- Back and side walls of a control cabinet on a welding turntable; 60 a year.
- Datum: middle of the lower back edge; x right, y forward, z up (mm).
- Carried by two bars with M8 threads at x ±110, z 35 and 475. Loaded cabinet: about 25 kg, centred near y 140.
- Roof and floor close it at z 510 and 0.
- Door: 370 x 510, flange edge at y 260. Its gasket's face is at y 270.1, centred 18 inside the door's edges.
- Mounting plate, 328 wide, enters from the front onto pressed-in standoffs at x ±155, z 35 and 475.
- Left wall: mains inlet, 46 body, at y 200, z 74; M4 screws 56 x 68 apart.
- Right wall: M16 fittings at y 110, z 110 and y 190, z 130; M4 hinge screws at y 246.5, z 35 and 475, each ±12.5.
- Inverter heat leaves through both sides, behind 108 x 122 filter mats at y 129, z 410. Spatter and dust fall outside.

One sheet makes the back and both sides, so the back corners are bends and need no weld. DC01 of 1.9 mm bends cleanly and takes powder coat. At 60 a year, a turret punch makes the holes and louvres with a single special tool.

At the front each wall turns in as an 18 mm rim, then forward as a 14.4 mm lip. The rim stiffens the free edge. The lip ends at y 272.4 and presses 2.3 mm into the gasket. Between the lips, 332 mm stay open for the 328 mm mounting plate. The lips stop 19 mm short of top and bottom, where those of roof and floor take over.

Each side has five louvres, 80 mm long. They are raised outward and open downward, so falling spatter can't drop in, and the field of 80 x 92 mm lies wholly behind its mat.

The weight pulls little on the back: 245 N x 140 / 440 = 78 N on the upper two bolts. Their 10 mm holes let the cabinet be levelled.

CAD program (FreeCAD, mm):

```python
"""Cabinet shell. Back and both sides in one sheet, with a rim and a sealing lip at the front.

The origin is the brief's datum, but y runs backward here: the front is toward -y.
"""

import FreeCAD as App
import Part
from FreeCAD import Vector

CAB_W = 370
CAB_H = 510
CAB_D = 280
SHEET = 1.9
BEND_R = 1.9
DOOR_D = 20
DOOR_GAP = 2
SHELL_D = CAB_D - DOOR_D - DOOR_GAP
RIM, LIP = 18, 14.4
NOTCH_SIDE = RIM - 2 * SHEET
NOTCH_H = RIM + 1
CAB_HOLES = (220, 440)
LOUVRES, LOUVRE_PITCH, LOUVRE_Z = 5, 20, 410
LOUVRE_L, LOUVRE_W, LOUVRE_H = 80, 12, 6
INLET_AT = (-200, 74)
INLET_HOLES = (56, 68)
INLET_CUTOUT = 48
GLAND_AT, SOCKET_AT, GLAND_HOLE = (-110, 110), (-190, 130), 16.3
HINGE_Z, HINGE_HOLES = (35, CAB_H - 35), (25, 25)
HINGE_Y = -SHELL_D - DOOR_GAP / 2
PANEL_HOLES = (310, 440)
CLEARANCE = {4: 4.5, 6: 6.6, 8: 9, 10: 12, 12: 13.5, 16: 17.5}
STANDOFF_D = 8.7
Z = Vector(0, 0, 1)


def corners(pitches, centre=(0, 0)):
    return [(centre[0] + i * pitches[0] / 2, centre[1] + j * pitches[1] / 2) for i in (-1, 1) for j in (-1, 1)]


def prism(points, direction):
    """A closed polygon, extruded."""
    return Part.Face(Part.makePolygon(points + points[:1])).extrude(direction)


def folded(points, thickness=SHEET, radius=BEND_R):
    """The section of a sheet that is bent squarely along this middle line."""
    middle = radius + thickness / 2
    sides, starts, ends = [], [], []
    for offset in (thickness / 2, -thickness / 2):
        start = points[0] + Z.cross(points[1] - points[0]).normalize() * offset
        end = points[-1] + Z.cross(points[-1] - points[-2]).normalize() * offset
        starts.append(start)
        ends.append(end)
        edges = []
        for before, corner, after in zip(points, points[1:], points[2:]):
            u = (corner - before).normalize()
            v = (after - corner).normalize()
            centre = corner + (v - u) * middle
            r = middle - offset * u.cross(v).z
            bend = [centre - v * r, centre + (u - v).normalize() * r, centre + u * r]
            edges += [Part.makeLine(start, bend[0]), Part.Arc(*bend).toShape()]
            start = bend[2]
        edges.append(Part.makeLine(start, end))
        sides.append(edges)
    left, right = sides
    return Part.Face(Part.Wire(left + [Part.makeLine(*ends)] + right[::-1] + [Part.makeLine(*starts)]))


# each wall's frame lies on its face, with z along the normal
LEFT_WALL = App.Placement(Vector(-CAB_W / 2, 0, 0), App.Rotation(Vector(0, -1, 0), Z, Vector(-1, 0, 0)))
RIGHT_WALL = App.Placement(Vector(CAB_W / 2, 0, 0), App.Rotation(Vector(0, 1, 0), Z, Vector(1, 0, 0)))
BACK_WALL = App.Placement(Vector(0, -SHEET, 0), App.Rotation(Vector(1, 0, 0), Z, Vector(0, -1, 0)))
INLET_CENTRE = (-INLET_AT[0], INLET_AT[1])
HINGE_SCREWS = [hole for z in HINGE_Z for hole in corners(HINGE_HOLES, (HINGE_Y, z))]
SHELL_HINGE_HOLES = [hole for hole in HINGE_SCREWS if hole[0] > HINGE_Y]
CAB_BOLTS = corners(CAB_HOLES, (0, CAB_H / 2))
STANDOFFS = corners(PANEL_HOLES, (0, CAB_H / 2))
SHELL_HOLES = [(LEFT_WALL, INLET_CUTOUT, [INLET_CENTRE]), (LEFT_WALL, CLEARANCE[4], corners(INLET_HOLES, INLET_CENTRE)),
               (RIGHT_WALL, CLEARANCE[4], SHELL_HINGE_HOLES), (RIGHT_WALL, GLAND_HOLE, [GLAND_AT, SOCKET_AT]),
               (BACK_WALL, 10, CAB_BOLTS), (BACK_WALL, STANDOFF_D, STANDOFFS)]
LOUVRE_FIELDS = [(LEFT_WALL, SHELL_D / 2), (RIGHT_WALL, -SHELL_D / 2)]


def louvre_hood():
    """The form that the louvre tool raises, open toward its own -y, which is down on the wall."""
    l, w = LOUVRE_L / 2, LOUVRE_W / 2
    wedge = prism([Vector(-l, -w, 0), Vector(-l, w, 0), Vector(-l, -w, LOUVRE_H)], Vector(2 * l, 0, 0))
    ends = prism([Vector(-l, -w, 0), Vector(l, -w, 0), Vector(l - LOUVRE_H, -w, LOUVRE_H),
                  Vector(LOUVRE_H - l, -w, LOUVRE_H)], Vector(0, 2 * w, 0))
    return wedge.common(ends)


def louvre_row(hood, wall, middle, sunk):
    row = []
    for i in range(LOUVRES):
        z = LOUVRE_Z + (i - (LOUVRES - 1) / 2) * LOUVRE_PITCH
        place = wall * App.Placement(Vector(middle, z, -sunk), App.Rotation())
        row.append(hood.transformed(place.toMatrix()))
    return row


side, front = (CAB_W - SHEET) / 2, SHEET / 2 - SHELL_D
half = [(side, -SHEET / 2), (side, front), (CAB_W / 2 - RIM, front), (CAB_W / 2 - RIM, -SHELL_D - LIP)]
hood = louvre_hood()
section = folded([Vector(x, y, 0) for x, y in [(-x, y) for x, y in half[::-1]] + half])
piece = section.extrude(Z * CAB_H)

for z in (0, CAB_H):  # the lips stop short of the end panels' rims
    corner = Vector(NOTCH_SIDE - CAB_W / 2, -SHELL_D - 1.5 * LIP, z - NOTCH_H)
    piece = piece.cut(Part.makeBox(CAB_W - 2 * NOTCH_SIDE, 3 * LIP, 2 * NOTCH_H, corner))

for wall, middle in LOUVRE_FIELDS:
    piece = piece.fuse(louvre_row(hood, wall, middle, 0)).removeSplitter()
    piece = piece.cut(louvre_row(hood, wall, middle, SHEET))

holes = []
for wall, diameter, places in SHELL_HOLES:
    for x, y in places:
        hole = Part.makeCylinder(diameter / 2, SHEET, Vector(x, y, -SHEET))
        holes.append(hole.transformed(wall.toMatrix()))
piece = piece.cut(holes)

result = piece.removeSplitter()
Part.show(result)
```
